A pair of sliding arms draws totes into a robot's fork and pushes them out again. The pusher is the wall between the arms that shoves the tote. Datum: fork centre line, y toward the open end from the slew axis, z from the fork's underside.

- Arms: inner faces at x = ±208, with M4 threads at y = -272, z = 130 and 182.
- Totes: 400 wide, at least 120 tall, on a tray at z = 51. The pushing face is at y = -247.
- It also travels over storage trays, whose guide rails reach z = 60.
- Behind it, a bulkhead at y = -290.
- Two sensors end 2 mm behind the wall at z = 135: an inductive switch at x = -60 that must see it, and an optical one at x = 60 that must see the tote.
- Push: 325 N at most. 300 a year.

The inductive switch senses steel far better than aluminium, so the pusher is 2.28 mm DC01, zinc-plated. It is laser-cut and bent twice into a shallow U, whose flanges screw to the arms.

The face is 416 mm wide, the full gap, and runs from z = 75 to 195. Its lower edge passes 15 mm over the guide rails. On the lowest tote it bears over the whole height above that edge. The flanges run back 36 mm and stop 7 mm short of the bulkhead.

A tote's end is stiffer than the sheet and passes most of the push to the edges, beside the flanges. Even if 325 N were spread evenly, the moment at the bends would be 325 x 416 / 12 = 11,300 N mm. On a section of 120 x 2.28 mm that is 108 MPa.

The optical sensor looks through a 24 mm hole. The other switch faces plain sheet.

The model, in build123d:

```python
"""Pusher."""

import math
from build123d import *

SIDES = (1, -1)
SHEET = 2.28
CLEAR = {3: 3.4, 4: 4.5, 5: 5.5, 6: 6.6, 8: 9, 10: 11, 12: 13.5, 16: 17.5}  # ISO 273 clearance holes
ARM_X = 208
ARM_REAR = -285
PUSHER_Y, PUSHER_Z, PUSHER_SCREWS = -247, (75, 195), ((-272, 130), (-272, 182))
TOTE_SENSOR = (60, 135)


class Outline(BaseSketchObject):
    """A polygon of corners (x, y) or (x, y, radius); r rounds those that name no radius."""

    def __init__(self, corners, r=0, mode=Mode.ADD):
        at, ends, edges = [Vector(*p[:2]) for p in corners], [], []
        for k, p in enumerate(at):
            radius = corners[k][2] if len(corners[k]) > 2 else r
            a, b = (at[k - 1] - p).normalized(), (at[(k + 1) % len(at)] - p).normalized()
            half = math.acos(max(-1, min(1, a.dot(b)))) / 2
            back = radius / math.tan(half)
            ends.append((p + a * back, p + (a + b).normalized() * (radius / math.sin(half) - radius) if radius else None, p + b * back))
        for (start, middle, end), following in zip(ends, ends[1:] + ends[:1]):
            if middle is not None:
                edges.append(Edge.make_three_point_arc(start, middle, end))
            if (following[0] - end).length > 1e-6:
                edges.append(Edge.make_line(end, following[0]))
        face = Face(Wire(edges))
        super().__init__(face if face.normal_at().Z > 0 else -face, mode=mode)


def drill(d, depth, points, way):
    """Holes from the given points into the part, along way."""
    with Locations(*[Plane(origin=p, z_dir=way) for p in points]):
        Cylinder(d / 2, depth, align=(Align.CENTER, Align.CENTER, Align.MIN), mode=Mode.SUBTRACT)


def folded(line, t, r):
    """The section of a sheet that lies to the left of an open line, bent to an inside radius r."""
    at = [Vector(*p) for p in line]
    ways = [(b - a).normalized() for a, b in zip(at, at[1:])]
    near, far = [], []
    for k, p in enumerate(at):
        a, b = ways[max(k - 1, 0)], ways[min(k, len(ways) - 1)]
        q = p + Vector(-a.Y - b.Y, a.X + b.X) * (t / (1 + a.dot(b)))
        turn = a.cross(b).Z
        radii = (0, 0) if abs(turn) < 1e-9 else (r + t, r) if turn > 0 else (r, r + t)
        near.append((p.X, p.Y, radii[0]))
        far.append((q.X, q.Y, radii[1]))
    return near + far[::-1]


back = ARM_REAR + 2
with BuildPart() as pusher:
    with BuildSketch(Plane.XY.offset(PUSHER_Z[0])):
        Outline(folded([(ARM_X, back), (ARM_X, PUSHER_Y), (-ARM_X, PUSHER_Y), (-ARM_X, back)], SHEET, 3))
    extrude(amount=PUSHER_Z[1] - PUSHER_Z[0])
    for s in SIDES:
        drill(CLEAR[4], SHEET, [(s * ARM_X, y, z) for y, z in PUSHER_SCREWS], (-s, 0, 0))
    drill(24, SHEET, [(TOTE_SENSOR[0], PUSHER_Y, TOTE_SENSOR[1])], (0, -1, 0))

result = pusher.part
```
